A hydraulic valve bank needs a seat on the side of a glazing robot's mast. The machine drives over rough site floors, outdoors too, so allow for 3 g: about 200 N from the 6 kg bank and its hoses.

Take x outward from the mast's side face and y rearward from the bank's centre line. At this height the steel mast is flat from y -97 to y 32. The bank stands upright with its middle at x 110. It has two feet 8 mm thick with 9 mm holes, at y -68 and y 68, and takes M8 x 16 screws from above; there is no room for a spanner below.

Six 12 mm oil hoses and two cables come straight up into the bank's underside. Together they fill x 62 to 122 and y -37 to 42. We build 150 machines a year, one seat on each.

The hoses enter from below, so the seat has to be a frame round an opening. I cut it by laser from 7.9 mm S355 plate and weld its edge to the mast from y -82 to y 25, all on the flat of the tube.

The opening is 108 x 92 mm with 12 mm corners and clears the bundle by 4 mm or more. That leaves a 36 mm strip on each side. At the opening's inner edge, 200 N x 92 mm bends both strips to about 25 MPa. The rear one meets the weld through a 16 mm neck, which twists to about 70 MPa, so no rib is needed.

The feet land on the strips, and M8 threads are tapped straight into the plate. An M8 x 16 screw through an 8 mm foot fills the plate's thickness, which does away with nuts underneath. The plate reaches x 175, past the feet, and its outer corners are rounded to 12 mm because people walk by.

CAD program (CadQuery, mm):

```python
"""Valve shelf. Here x starts at the mast's middle, 40 mm inside the side face that the brief measures from."""

import cadquery as cq

SIDES = (1, -1)
T8 = 7.94
DECK_GATE = (112, 1272)
DECK_GATE_SIZE = (108, 92, 12)
MAST_W = 80
VALVE_OUT = 150
VALVE_FEET = 68

gate = (
    cq.Workplane("XY")
    .center(DECK_GATE[0], 0)
    .rect(*DECK_GATE_SIZE[:2])
    .extrude(T8)
    .edges("|Z")
    .fillet(DECK_GATE_SIZE[2])
)

shelf = (
    cq.Workplane("XY")
    .polyline([(MAST_W / 2, -82), (215, -82), (215, 82), (MAST_W / 2 + 12, 82), (MAST_W / 2, 25)])
    .close()
    .extrude(T8)
    .edges("|Z and (not <X)")
    .fillet(12)
    .cut(gate)
    .faces(">Z")
    .workplane(origin=(0, 0, T8))
    .pushPoints([(VALVE_OUT, s * VALVE_FEET) for s in SIDES])
    .hole(8)
)

result = shelf
```
